- Left upper cover of a hotel robot, removable for service.
- Datum: floor midway between the wheels, x forward, y left, z up.
- Body surface as supplied: half width 208 at z 280, 196 at z 535, 171 at z 790.
- Lower edge, side view: (-230, 243), (-14, 496), (230, 700). Top edge z 868. A band and a cap cover what lies beyond.
- Side plate at y 134: M4 threads 9 mm beyond the lower edge, at 14, 29, 52.5 and 80% of its line drawn on from x -280 to 270, and at x -35 and 100, z 877. Locating holes 7.5 mm at (-119, 365) and (125, 790).
- Right cover: a 1.55 mm lip reaches 2.6 mm past the centre.
- Rear door frame: half width 138, z 534 to 855 at x -70, growing 1 degree aft on every side. It is glued in as two halves, which start 0.4 mm from the centre and run on 5 mm behind the covers' walls.
- Stop button, hole 22.3, at (-20, 156, 790); key switch, 19.3, at (48, 160, 790). The button's mushroom is 36 mm across and stands from 13 to 25 mm above its seat.
- Tool access at (-130, 514) for a 3 mm hex key and at (-111, 470) for a triangular key, which needs a 9 mm way.
- UL 94 V-0. 2,000 a year.

The surface curves both ways and many fittings hang on it, so I mould it in flame-retardant ABS with a 3.3 mm wall.

No screw should show. Six lugs therefore drop from the edges to the side plate, with their feet out under band and cap. Their walls are 2.2 mm thick and lean 3 degrees, because the mould's halves shut against each other there. Two cross-shaped pegs steady the wide areas between lugs, and three upright ribs stiffen the side.

At the seam the outer half of the wall runs over the right cover's lip. Five fingers behind hold that lip, so neither half can stand proud. The 12 mm of seam above the door has none, but there the door frame's left half, glued behind this wall, does their work: it starts 0.4 mm from the centre, so it backs 2.6 - 0.4 = 2.2 mm of the lip, over some 5 mm of height. The rebate is 3.4 mm deep for a 2.6 mm lip, so the lugs seat before the halves touch.

Stop button and key switch sit in drafted cups. The button's cup is about 14 mm deep, which shields its stem but leaves the mushroom proud for a flat hand. Holes of 5 and 9 mm admit the door's emergency tools.

CAD program (build123d, mm):

```python
"""Left shell."""

import functools
import math
from build123d import *

BODY_ROWS = [
    (186, -250, 250, 210, 2.8, 3.2, 0), (280, -251, 248, 208, 2.7, 3.2, 0), (370, -250, 241, 205, 2.6, 3.1, 0),
    (455, -245, 233, 201, 2.5, 3.1, 0), (535, -235, 224, 196, 2.45, 3.0, 0), (610, -221, 215, 189, 2.4, 3.0, 0.01),
    (680, -204, 209, 182, 2.45, 3.0, 0.03), (740, -188, 206, 176, 2.55, 3.0, 0.06), (790, -173, 202, 171, 2.7, 3.1, 0.1),
    (829, -160, 198, 167, 2.85, 3.2, 0.13), (856, -149, 193, 164, 3.0, 3.3, 0.15), (875, -141, 187, 161, 3.1, 3.4, 0.16),
    (889, -136, 180, 157, 3.2, 3.5, 0.16), (900, -131, 172, 151, 3.3, 3.6, 0.16), (908, -125, 163, 143, 3.4, 3.7, 0.16),
    (913, -117, 153, 134, 3.5, 3.8, 0.16), (916, -107, 141, 124, 3.6, 3.8, 0.16)]
DRAFT = 1.5
LEAN = math.tan(math.radians(DRAFT))
SHUT_OFF = 3  # the draft where a mould's halves shut on each other
SHUT_LEAN = math.tan(math.radians(SHUT_OFF))
SHELL_WALL, WALL, THIN = 3.3, 3, 2.5
CORNER_R = 1.25
SEAM = 0.4
LAP, LAP_PLAY, FINGER = 2.6, 0.2, 6  # the halves interlock behind the seam
REBATE = LAP + 2 * SEAM  # beyond the lip, as at the seam, there is room for all that the frame's width strays
UPPER_EDGE = [(-280, 243), (-230, 243), (-187, 244), (-155, 250), (-131, 265), (-114, 291), (-100, 326), (-77, 381), (-47, 441),
              (-14, 496), (23, 547), (62, 594), (106, 638), (151, 673), (192, 693), (230, 700), (270, 702)]
CAP_Z = 868
DOOR_AXIS = (545, 500)
DOOR_MID = 11.75
OPENING = (131, 541, 848, 62, 92)  # half width, sill, brow, corners above and below
FRAME_W = 7
SHEET, SIDE_Y = 2, 134  # the upper frame's sheet, and its side plates' outer face
MODULE = 1.5
PINION_TEETH = 20
RACK_TEETH = 920
RACK_R, PINION_R = MODULE * RACK_TEETH / 2, MODULE * PINION_TEETH / 2
RUNNER_R = (692, 695)
RUNNER_ARC = 14
LATCH_R = 684
LATCH_HOLE = 9
BOLT = 8
BOLT_PLAY = 0.8
SHAFT_ANGLE = 1.2
JOURNAL_Y = 132.2
KEY_HOLE = 5
BEARING = (6, 13, 5)
STOP_AT, STOP_Y, STOP_HOLE = (-20, 790), 156, 22.3  # 22 mm panel device
RELEASE_AT, RELEASE_Y, RELEASE_HOLE = (48, 790), 160, 19.3  # 19 mm panel device: the key switch that lifts the brakes
M4 = 4.5
FLOOR = 2.5  # under a screw's head in a moulding


def both(v):
    return (-v, v)


def on_arc(r, degrees):
    """(x, z) at a radius from the door's axis, so many degrees above it."""
    return DOOR_AXIS[0] - r * math.cos(math.radians(degrees)), DOOR_AXIS[1] + r * math.sin(math.radians(degrees))


def at(point, up, along=None):
    """A place whose z is up: a screw's head side."""
    return Location(Plane(point, x_dir=along, z_dir=up))


UP = (0, 0, 1)
FORE = (1, 0, 0)
AFT = (-1, 0, 0)
INNER_Y = SIDE_Y - SHEET  # between the side plates
SHAFT = on_arc(RACK_R - PINION_R, SHAFT_ANGLE)
UPPER_LUGS = (0.14, 0.29, 0.525, 0.8)
TOP_LUGS = (-35, 100)
UPPER_PEGS = [(-119, 365), (125, 790)]
PEG_D = 7
SHELL_FINGERS = [(-1, 290), (-1, 390), (-1, 490), (1, 740), (1, 830)]
RIGHT = Plane((0, -SIDE_Y, 0), FORE, (0, -1, 0))  # the right side plate's outer face: (x, z), and outward
LATCH_ANGLE = DOOR_MID - RUNNER_ARC - math.degrees((BOLT / 2 + BOLT_PLAY) / RUNNER_R[0])
LATCH_AT, BOLT_WAY = on_arc(LATCH_R, LATCH_ANGLE), Vector(AFT).rotate(Axis.Y, LATCH_ANGLE)
LATCH_PLACE = at((LATCH_AT[0], INNER_Y, LATCH_AT[1]), (0, -1, 0), BOLT_WAY)
LATCH_BARREL = (-27, 0)


def on_plate(place, points):
    """(x, z) of points on a unit that lies on a side plate."""
    return [(p.X, p.Z) for p in ((place * Pos(u, v)).position for u, v in points)]


LATCH_KEY = on_plate(LATCH_PLACE, [LATCH_BARREL])


def outline(row):
    """The right half of a section, from nose to tail. It leans back from the centre line by the draft."""
    z, rear, front, half, n_rear, n_front, slope = row
    middle, points = (rear + front) / 2, []
    for k in range(17):
        c, s = math.cos(k * math.pi / 16), math.sin(k * math.pi / 16) if k < 16 else 0
        n = n_front if c > 0 else n_rear
        full = (abs(c) ** n + s ** n) ** (-1 / n)
        x = middle + c * full * (front - middle - LEAN * half * s * full)
        points.append(Vector(x, -half * s * full, z + slope * x))
    return points


def lofted(rows, depth, closed):
    """The solid that lies depth under the surface through rows; closed: its top sinks by that too."""
    net, wires = [outline(r) for r in rows], []
    for i, ring in enumerate(net):
        below, above, points, slope = net[max(i - 1, 0)], net[min(i + 1, len(net) - 1)], [], rows[i][6]
        for k, p in enumerate(ring):
            along = ring[k + 1] - ring[k - 1] if 0 < k < 16 else Vector(0, -1 if k == 0 else 1, 0)
            if 0 < i < len(net) - 1:
                inward = along.cross((above[k] - p).normalized() + (p - below[k]).normalized())
            else:
                inward = Vector(slope, 0, -1) if closed and i else along.cross(Vector(UP))
            points.append(p + inward.normalized() * depth)
        ways = [Vector(-LEAN, s, -LEAN * slope) * abs(points[k].Y) for s, k in ((-1, 1), (1, 15))]
        half = Edge.make_spline(points, ways, parameters=list(range(17)), scale=False)
        wires.append(Wire([half, half.mirror(Plane.XZ)]))
    return Solid.make_loft(wires)


@functools.cache
def skin(depth=0):
    return lofted(BODY_ROWS, depth, True)


def span(x0, x1, y0, y1, z0, z1):
    return Solid.make_box(x1 - x0, y1 - y0, z1 - z0, Plane((x0, y0, z0)))


def rounded(points, radius):
    """A face through points in the xy plane, with rounded corners."""
    if sum(a[0] * b[1] - a[1] * b[0] for a, b in zip(points, [*points[1:], points[0]])) < 0:
        points = points[::-1]
    face = Face(Wire.make_polygon(points))
    return face.fillet_2d(radius, face.vertices()) if radius else face


def pad(length, width, radius):
    return rounded([(-length / 2, -width / 2), (length / 2, -width / 2), (length / 2, width / 2), (-length / 2, width / 2)], radius)


def flared(face, height, degrees=DRAFT):
    """A face raised along its normal, growing by the draft."""
    return Solid.extrude_taper(face, face.normal_at() * height, -degrees)


def cone(place, radius, z0, z1, degrees=1):
    """A round core along a place's z that grows from z0 to z1."""
    return place * Solid.make_cone(radius, radius + (z1 - z0) * math.tan(math.radians(degrees)), z1 - z0, Plane.XY.offset(z0))


def rod(place, d, z0, z1):
    return place * Solid.make_cylinder(d / 2, z1 - z0, Plane.XY.offset(z0))


def eased(body, way, radius):
    """A body with the edge round one end rounded."""
    return body.solid().fillet(radius, body.faces().sort_by(Axis((0, 0, 0), way))[-1].edges())


def crossing(part, *bodies):
    """A part's edges where the faces of two bodies meet."""
    return [e for e in part.edges() if all(body.shell().distance_to(e @ 0.5) < 0.01 for body in bodies)]


def side_view(y, *runs):
    """An outline in side view, y right of the centre. Runs of three points or more are curves."""
    edges = [Edge.make_spline([Vector(p) for p in run]) for run in runs if len(run) > 2]
    edges += [Edge.make_line(a[-1], b[0]) for a, b in zip(runs, [*runs[1:], runs[0]])]
    return Plane.XZ.offset(y) * Wire(edges)


def sideways(*runs):
    """The right half within an outline in side view; it reaches over the centre line by the lap."""
    return Solid.extrude(Face(side_view(-LAP, *runs)), (0, -300, 0))


@functools.cache
def opening(grow):
    """The door's opening, seen from behind."""
    half, sill, brow, upper, lower = OPENING
    face = rounded([(-half - grow, sill - grow), (half + grow, sill - grow), (half + grow, brow + grow), (-half - grow, brow + grow)], 0)
    face = face.fillet_2d(upper + grow, [v for v in face.vertices() if v.Y > brow - 1])
    face = face.fillet_2d(lower + grow, [v for v in face.vertices() if v.Y < sill + 1])
    return flared(Plane((-70, 0, 0), (0, -1, 0), AFT) * face, 210, 1)


LUG_W, LUG_L, LUG_HOLE, LUG_WALL = 24, 16, 9, 2.2


def reach(body, start, way):
    """Where a ray from inside leaves a body."""
    return max((p for p, _ in body.find_intersection_points(Axis(start, way))), key=lambda p: p.dot(Vector(way)))


def stand_off(x, z):
    """How far the skin stands from the right side plate."""
    return -reach(skin(), (x, 0, z), (0, -1, 0)).Y - SIDE_Y


def lugs_along(points, fractions, side):
    """Places on the right side plate under a shell's edge, with x pointing out from under it."""
    edge = Edge.make_spline([Vector(p) for p in points])
    return [Location(RIGHT) * Location(Plane(edge.position_at(u), edge.tangent_at(u).cross(Vector(0, 0, side)), UP)) for u in fractions]


UPPER_LUG_PLACES = lugs_along(UPPER_EDGE, UPPER_LUGS, 1) + [Location(RIGHT) * Location((x, CAP_Z, 0), 90) for x in TOP_LUGS]


def lug_root(place):
    """A lug's height, how far its leaning wall stands out at the side plate, and the angle at which it follows the shell's sloping edge."""
    near, height, far = (stand_off(p.X, p.Z) for p in ((place * Pos(Y=y)).position for y in (-LUG_W / 2, 0, LUG_W / 2)))
    return height, 0.1 + height * SHUT_LEAN, (near - far) / LUG_W * SHUT_OFF


def lug(place):
    """A wall from a shell's edge down to the side plate, and a foot with two gussets, which band or cap hides."""
    height, root, skew = lug_root(place)
    footing, gusset = Plane.XY.rotated((0, 0, skew)), min(height - 16, 30)
    with BuildPart() as part:
        with BuildSketch(footing):
            with Locations((root - LUG_WALL / 2, 0)):
                Rectangle(LUG_WALL, LUG_W)
        with BuildSketch(footing.offset(height + 12)):
            with Locations((root - LUG_WALL / 2 - (height + 12) * SHUT_LEAN, 0)):
                Rectangle(LUG_WALL, LUG_W + 2 * (height + 12) * LEAN)
        loft(ruled=True)
        add(span(root - 1, LUG_L, -LUG_W / 2 + 1, LUG_W / 2 - 1, 0, FLOOR))
        for y in both(7):
            with BuildSketch(Plane.XY.offset(FLOOR)):
                add(Pos((root - 1 + LUG_L - 1) / 2, y) * pad(LUG_L - root, 2.2, 0))
            with BuildSketch(Plane.XY.offset(gusset)):
                add(Pos(root - gusset * SHUT_LEAN + 0.2, y) * pad(2.4, 1.5, 0))
            loft(ruled=True)
        add(rod(Pos(LUG_HOLE, 0), M4, -1, FLOOR + 1), mode=Mode.SUBTRACT)
    return place * part.part.solid()


def peg(x, z):
    """A cross-shaped pin that steadies a shell in a hole of the side plate."""
    blade = Solid.make_loft([(Pos(Z=h) * pad(wide, thick, 0)).outer_wire() for h, wide, thick in ((-3, PEG_D - 0.3, 1.1), (stand_off(x, z) + 8, 14, 2.4))], True)
    return Location(RIGHT) * Pos(x, z) * blade.fuse(blade.rotate(Axis.Z, 90)).solid()


def rib(x, z0, z1):
    """An upright rib inside a shell, thinning toward the centre for its draft."""
    return Solid.extrude(Plane.XY.offset(z0) * rounded([(x - 0.55, -150), (x - 1.05, -207), (x + 1.05, -207), (x + 0.55, -150)], 0), (0, 0, z1 - z0))


def seam(y0, y1=FINGER + 1):
    """An upright slab along the centre seam."""
    return span(-300, 300, y0, y1, 200, 1000)


def finger(end, z, wall):
    """A level rib that reaches across the seam, behind the other half's wall."""
    x = reach(skin(wall), (0, -1, z), (end, 0, 0)).X - end * FINGER
    sections = [(Plane.XZ.offset(-y) * Pos(x + end * (20 + y * LEAN), z) * pad(40, thick, 0)).outer_wire() for y, thick in ((FINGER, 1.1), (-110, 3.2))]
    return (Solid.make_loft(sections, True) & skin(1)) - (seam(-REBATE) - skin(wall + LAP_PLAY))


def rebated(half, wall, fingers):
    """A left half, before it is mirrored: its rebate and its fingers hold the right one's lip between them."""
    with BuildPart() as part:
        add(half)
        add(seam(-SEAM), mode=Mode.SUBTRACT)
        add(seam(-REBATE, -0.1) & skin((wall - LAP_PLAY) / 2), mode=Mode.SUBTRACT)
        add([finger(end, z, wall) for end, z in fingers])
    return part.part


@functools.cache
def shell_half():
    fittings = [lug(p) for p in UPPER_LUG_PLACES] + [peg(*p) for p in UPPER_PEGS]
    ribs = [r - skin(10) for r in (rib(-55, 545, 845), rib(15, 575, 845), rib(80, 650, 845))]
    with BuildPart() as shell:
        add(skin() & sideways(UPPER_EDGE, [(270, CAP_Z)], [(-280, CAP_Z)]))
        add([skin(SHELL_WALL), opening(FRAME_W + 0.2)], mode=Mode.SUBTRACT)
        add([f & skin(1) for f in fittings + ribs])
    return shell.part


STOP_PLACE = at((STOP_AT[0], STOP_Y, STOP_AT[1]), (0, 1, 0), FORE)
RELEASE_PLACE = at((RELEASE_AT[0], RELEASE_Y, RELEASE_AT[1]), (0, 1, 0), FORE)
SHELL_CUPS = [(STOP_PLACE, 24, STOP_HOLE), (RELEASE_PLACE, 17, RELEASE_HOLE)]  # place, radius of the floor, hole
SHAFT_END = JOURNAL_Y + BEARING[2]

with BuildPart() as shell:
    add(rebated(shell_half(), SHELL_WALL, SHELL_FINGERS).mirror(Plane.XZ))
    for place, radius, hole in SHELL_CUPS:  # for the stop button and the brakes' key
        cup = eased(cone(place, radius + THIN, -WALL, 30, 8), (0, -1, 0), CORNER_R + THIN)
        add(cup & skin(1))
        fillet(crossing(shell, cup, skin(SHELL_WALL)), CORNER_R)
        add([eased(cone(place, radius, 0, 40, 8), (0, -1, 0), CORNER_R), rod(place, hole, -5, 1)], mode=Mode.SUBTRACT)
    add([rod(at((x, SHAFT_END, z), (0, 1, 0)), d, 0, 60) for d, (x, z) in ((KEY_HOLE, SHAFT), (LATCH_HOLE, *LATCH_KEY))], mode=Mode.SUBTRACT)

result = shell.part
```
